- Transmits a pneumatic piston's force to a gripper jaw, 25 mm of stroke.
- Quantity: 6,000 a year, two in each gripper.
- Datum: the end in the jaw, Z = 0. The jaw takes 8.5 mm of it in a 12.04 mm D-shaped seat, flat 5.03 mm from the axis, with an M8 x 20 screw through a 2.5 mm web. Retaining compound fills the play in the seat.
- The piston's seat, 12.04 mm and 4 mm deep, bottoms at Z 68.5. An M6 x 16 screw comes through 5 mm of piston. Around it, a 6.5 x 1 mm O-ring in the seat's floor seals on the rod's end face.
- Between them it slides in a 12 mm plain bush with 0.015 mm of play and a polyurethane rod seal, which is pushed on from the jaw end.
- Loads at 8 bar: 393 N pushing, 302 N pulling, 11.8 N m of bending at the jaw in a plain grip, and up to 23 N m with one jaw blocked.
- Filtered air inside, splashes outside, no regreasing.

Seal and bush both want a fine, round surface, and the rod has a single diameter. So I buy stainless 303 bar already ground and polished to g6, 11.985 mm, and only cut it to 68.5 mm and machine the ends.

The jaw end has an M8 thread that starts 6 mm deep, below an 8.2 mm neck. With the jaw's 2.5 mm web, the screw has 8.5 mm of free length to stretch, which helps it keep its preload. The other end is tapped M6, 13 mm deep, for the 11 mm of screw that reaches it.

The flat is 5 mm from the axis and 9 mm long, just more than the seat. It runs out in a 20° ramp, because the seal is pushed over it and a square step would catch the lip. Both ends have a 0.3 x 0.8 mm lead, and tumbling rounds the remaining edges.

The model, in build123d:

```python
"""Piston rod."""

import math
from build123d import *

STROKE = 25
EDGE = 0.2  # broken edges
LEAD = 0.3  # lead-in of seats and threads
DRILL_POINT = 140
CORE = {5: 4.2, 6: 5, 8: 6.8, 10: 9, 12: 10.2}  # tap drills
HOUSING_L, PLATE_T = 46, 21
ROD_D, ROD_PLAY = 12, 0.015  # g6 rods in bushes that are sized to suit: an open jaw has 0.04 of play at its finger face
GROUND_D = ROD_D - ROD_PLAY
ROD_LEAD = (0.3, 0.8)  # chamfer of both ends, across and along
FLAT, FLAT_L, RAMP = 5, 9, 20  # clocks a rod in its jaw, and runs out at that angle so that seal lips ride up it
ROD_NECK_D, ROD_NECK = 8.2, 6  # the M8 starts so deep, which lets the screw stretch
ROD_TAP, ROD_DRILL = {8: 19.5, 6: 13}, {8: 23.5, 6: 17}
JAW_GAP = 6
JAW_X = HOUSING_L / 2 + PLATE_T + JAW_GAP
SEAT_DEEP = 8.5
PISTON_L = 18
PISTON_SEAT = 6.5
CUSHION_PROUD = (HOUSING_L - STROKE - PISTON_L) / 2
PISTON_X = HOUSING_L / 2 - CUSHION_PROUD
PISTON_ROD_L = JAW_X + SEAT_DEEP + PISTON_X - PISTON_L + PISTON_SEAT
BASE = (Align.CENTER, Align.CENTER, Align.MIN)


def led_in(d, depth, lead=LEAD):
    """A hole with a 45 degree lead-in."""
    Hole(d / 2, depth)
    Cone(d / 2, d / 2 + lead, lead, align=(Align.CENTER, Align.CENTER, Align.MAX), mode=Mode.SUBTRACT)


def drilled(d, depth):
    """A blind hole that ends in the drill's point."""
    Hole(d / 2, depth)
    with Locations(Plane.XY.offset(-depth).reverse()):
        Cone(d / 2, 0, d / 2 / math.tan(math.radians(DRILL_POINT / 2)), align=BASE, mode=Mode.SUBTRACT)


def tapped(d, depth, core_depth, lead=LEAD):
    """A blind thread and its core hole."""
    led_in(d, depth, lead)
    drilled(CORE[d], core_depth)


def rod_blank(length, far_lead):
    """A ground rod along Z, with the thread and flat for its jaw at Z = 0."""
    r, (across, along), (far_across, far_along) = GROUND_D / 2, ROD_LEAD, far_lead
    run_out = FLAT_L + (ROD_D / 2 - FLAT) / math.tan(math.radians(RAMP))
    with BuildPart() as rod:
        with BuildSketch(Plane.XZ):
            Polygon((0, 0), (r - across, 0), (r, along), (r, length - far_along), (r - far_across, length), (0, length), align=None)
        revolve(axis=Axis.Z)
        with Locations(Plane.XY.reverse()):
            Hole(ROD_NECK_D / 2, ROD_NECK)
            tapped(8, ROD_TAP[8], ROD_DRILL[8], EDGE)
        with BuildSketch(Plane.XZ):
            Polygon((FLAT, 0), (ROD_D / 2, 0), (ROD_D / 2, run_out), (FLAT, FLAT_L), align=None)
        extrude(amount=ROD_D, both=True, mode=Mode.SUBTRACT)
    return rod.part


blank = rod_blank(PISTON_ROD_L, ROD_LEAD)
with BuildPart() as rod:
    add(blank)
    with Locations((0, 0, PISTON_ROD_L)):
        tapped(6, ROD_TAP[6], ROD_DRILL[6])

result = rod.part
```
